Ends one half of a split guide ring and takes the bolts that draw the halves together.
- Datum: middle of the underside. X points away from the joint, Y along the pipe, Z outward.
- Below: a flat foot, 25 × 152 mm, held by M4 screws from above at (0, ±42).
- Above: two rails, welded on at Y 51 to 81 each side, their undersides at Z 25.
- Two M6 bolts in 8 mm sleeves run along X at Y ±26, Z 14 and pull toward −X with up to 880 N each. They must swing up and out.
- Their nuts are steel cylinders, 12 × 22 mm, lying along Y at X −9.6, with a flat 4.5 mm from the axis. They must stay captive.
- An 8 mm dowel is fixed here. Its middle is at (−24.1, 0, 8.8); it rises 6.5° toward +X and reaches 18 mm from there.
- 120 a year.

The bar must be weldable to the rails and hold nuts, slots and a dowel in fixed places, so it is milled in one piece from 6061.

The part under the rails is 25 mm wide and high, like the foot. Between the rails it grows to Z 29, and forward to X −20.5 to leave a wall in front of the nuts. Each nut drops into a pocket from below, 12.2 mm wide so that it can turn, and the foot then shuts it in. A wall of 6.4 mm stands in front of it. The nut's flat bears there on about (22 − 8.6) × 7.9 = 106 mm², which is 8 MPa at 880 N.

Slots of 8.6 mm, open at the top, let the sleeved bolts swing out. The dowel's hole is reamed to 7.98 mm for a press fit, on an angle plate because of its 6.5 degrees; about 14 mm of the dowel sits in metal. The M4 heads sink into 8.5 mm counterbores.

The part in OpenSCAD (millimetres):

```openscad
// Tapped joint bar.

$fn = 96;
eps = 0.01;

SIDES = [1, -1];

function both(half, middle = 0) = [middle - half, middle + half];

CLEAR = 4.5;  // M4
LEAD = 0.4;  // lead-in chamfer; the dowel's hole is cut from 3.6 mm in front of the metal, so none is left on this part
PIPE_R = 177.8;
TUBE = 25;
TUBE_HALF = 76;
FOOT_SCREW_Y = 42;
KEY_HOLE = 8.5;
JOINT_ANGLE = 6.5;
RAIL_W = 30;
RAIL_Y = 66;
JOINT_BAR = [[-20.5, TUBE / 2], both(RAIL_Y - RAIL_W / 2), [0, 29]];
JOINT_BOLT_Y = 26;
JOINT_BOLT_Z = 14;
JOINT_SEAT_X = -15.5;
JOINT_SLEEVE = [6.2, 8, 50];
JOINT_SPRING = [8.4, 15.6, 30];
JOINT_SLOT = 8.6;
SWIVEL_NUT_D = 12;
SWIVEL_NUT_L = 22;
SWIVEL_NUT_FLAT = 4.5;
JOINT_PIN_R = 213;
JOINT_PIN_HALF = 18;
JOINT_PIN_HOLE = 7.98;

function size(span) = span[1] - span[0];

// A block over three spans; its upright edges are rounded to r.
module pad(x, y, z, r = 0) {
    translate([x[0], y[0], z[0]])
        linear_extrude(size(z))
            if (r > 0)
                translate([r, r])
                    offset(r)
                        square([size(x) - 2 * r, size(y) - 2 * r]);
            else
                square([size(x), size(y)]);
}

// A blind hole for a pin, up from the origin; the drill goes on past the reamer.
module reamed(d, depth) {
    drill_r = (round(d) - 0.25) / 2;
    drill_depth = depth + 3.2;
    rotate_extrude()
        polygon([
            [0, 0],
            [d / 2 + LEAD, 0],
            [d / 2, LEAD],
            [d / 2, depth],
            [drill_r, depth],
            [drill_r, drill_depth],
            [0, drill_depth + drill_r * tan(20)]
        ]);
}

module joint_bar() {
    top = JOINT_BAR[2][1];
    difference() {
        union() {
            pad(JOINT_BAR[0], JOINT_BAR[1], JOINT_BAR[2]);
            pad(both(TUBE / 2), both(TUBE_HALF), [0, TUBE]);
            // webs
            linear_extrude(TUBE)
                for (side = SIDES)
                    difference() {
                        translate([-TUBE / 2 - 2, side * (JOINT_BAR[1][1] + 2)])
                            square(5, center = true);
                        translate([-TUBE / 2 - 4.5, side * (JOINT_BAR[1][1] + 4.5)])
                            circle(4.5);
                    }
        }
        for (y = both(FOOT_SCREW_Y)) {
            translate([0, y, -eps])
                cylinder(d = CLEAR, h = top + 2 * eps);
            translate([0, y, TUBE])
                cylinder(d = KEY_HOLE, h = top - TUBE + eps);
        }
    }
}

// Where a joint bolt's spring bears in the bar that ends the ring's other half, as the tapped bar sees it.
function joint_seat_x() =
    JOINT_SEAT_X / cos(2 * JOINT_ANGLE)
    + (PIPE_R + TUBE + JOINT_BOLT_Z) * tan(2 * JOINT_ANGLE);

// The nut's axis in the tapped bar.
function swivel_nut_x() =
    JOINT_SLEEVE[2] + SWIVEL_NUT_FLAT - JOINT_SPRING[2] - joint_seat_x();

// Its threads are two swivel nuts, which the foot shuts in; the bolts swing up out of the slots with them.
module tapped_joint_blank() {
    x = JOINT_BAR[0];
    z = JOINT_BAR[2];
    wall = swivel_nut_x() - SWIVEL_NUT_FLAT;
    difference() {
        joint_bar();
        for (y = both(JOINT_BOLT_Y)) {
            pad([x[0] - 10, x[1] - 2],
                both(JOINT_SLOT / 2, y),
                [JOINT_BOLT_Z - JOINT_SLEEVE[1] / 2, z[1] + eps], 3.2);
            pad([wall, wall + SWIVEL_NUT_D + 0.2],
                both(SWIVEL_NUT_L / 2 + 3.2, y),
                [-eps, JOINT_BOLT_Z + SWIVEL_NUT_D / 2 + 0.2], 3.2);
        }
    }
}

// The middle of the ring's joint as a bar sees it.
middle = [
    -JOINT_PIN_R * sin(JOINT_ANGLE),
    0,
    JOINT_PIN_R * cos(JOINT_ANGLE) - PIPE_R - TUBE
];

difference() {
    tapped_joint_blank();
    translate(middle)
        rotate([0, 90 - JOINT_ANGLE, 0])
            reamed(JOINT_PIN_HOLE, JOINT_PIN_HALF);
}
```
